A small tilting rotary table has a head that swings from flat to upright on a fixed foot. We need the pin that joins them, 1,500 a year.

Measured along the axis from the outer face of the foot's right ear:
- ear from 0 to 7.5 mm, head from 7.8 to 89.8 mm, the foot's left cheek from 89.8 to 101.8 mm
- all three bored 9 H7 in line
- an M3 set screw in the head, square to the pin, at 18.8 mm.

Requirements:
- Go in by hand from the left, and come out again after years of use.
- Turn freely in the foot and stay put endways.
- Not stick out at either side.
- Carry about 1 kN across the joint at the cheek: the clamp holds 19 N m at 18.5 mm from the pin.
- Live with chips and cutting oil.

A plain pin held by one set screw is enough here. It is turned from C45 bar and ground to 8.95 mm, which leaves 0.05 mm of play in the 9 mm bores for hand fitting and free turning.

At 101.2 mm long it ends 0.3 mm inside each outer face. Chamfers of 0.5 mm lead it through the three bores.

The set screw bears in a groove 7 mm in diameter and 5 mm wide, centred 18.5 mm from the right-hand end. The groove accepts the screw whichever way the pin is turned. The mark the screw leaves lies almost 1 mm below the surface, so its burr cannot jam in the bores when the pin is drawn out.

The groove sits inside the head, away from both joints, so the full section takes the shear: 1,030 N / 63 mm² = 16 MPa at the cheek, which is low for C45.

The model, in OpenSCAD:

```openscad
// Hinge pin. z = 0 is its right-hand end, 0.3 mm inside the right ear's outer face; z runs to the left.
// CHEEK_X, LUG_X, PIN_END and PIN_GROOVE_X count to the right from the table's axis, midway across the head.

$fn = 96;

RUN = 0.05;
EDGE = 0.5;  // chamfers of turned edges
BREAK = 0.3;
SIDE = 41;  // table axis to the head's sides
PIN_D = 9;
CHEEK_T = 12;
CHEEK_X = -SIDE - CHEEK_T;
LUG_X = SIDE + 0.3;
LUG_T = 7.5;
PIN_END = LUG_X + LUG_T - BREAK;
PIN_L = PIN_END - CHEEK_X - BREAK;
PIN_GROOVE_D = 7;  // takes the set screw
PIN_GROOVE_W = 5;
PIN_GROOVE_X = 30;

middle = PIN_END - PIN_GROOVE_X;

module pin() {
    r = (PIN_D - RUN) / 2;
    groove_r = PIN_GROOVE_D / 2;
    z0 = middle - PIN_GROOVE_W / 2;
    z1 = middle + PIN_GROOVE_W / 2;

    rotate_extrude()
        polygon([
            [0, 0],
            [r - EDGE, 0],
            [r, EDGE],
            [r, z0],
            [groove_r, z0],
            [groove_r, z1],
            [r, z1],
            [r, PIN_L - EDGE],
            [r - EDGE, PIN_L],
            [0, PIN_L]
        ]);
}

pin();
```
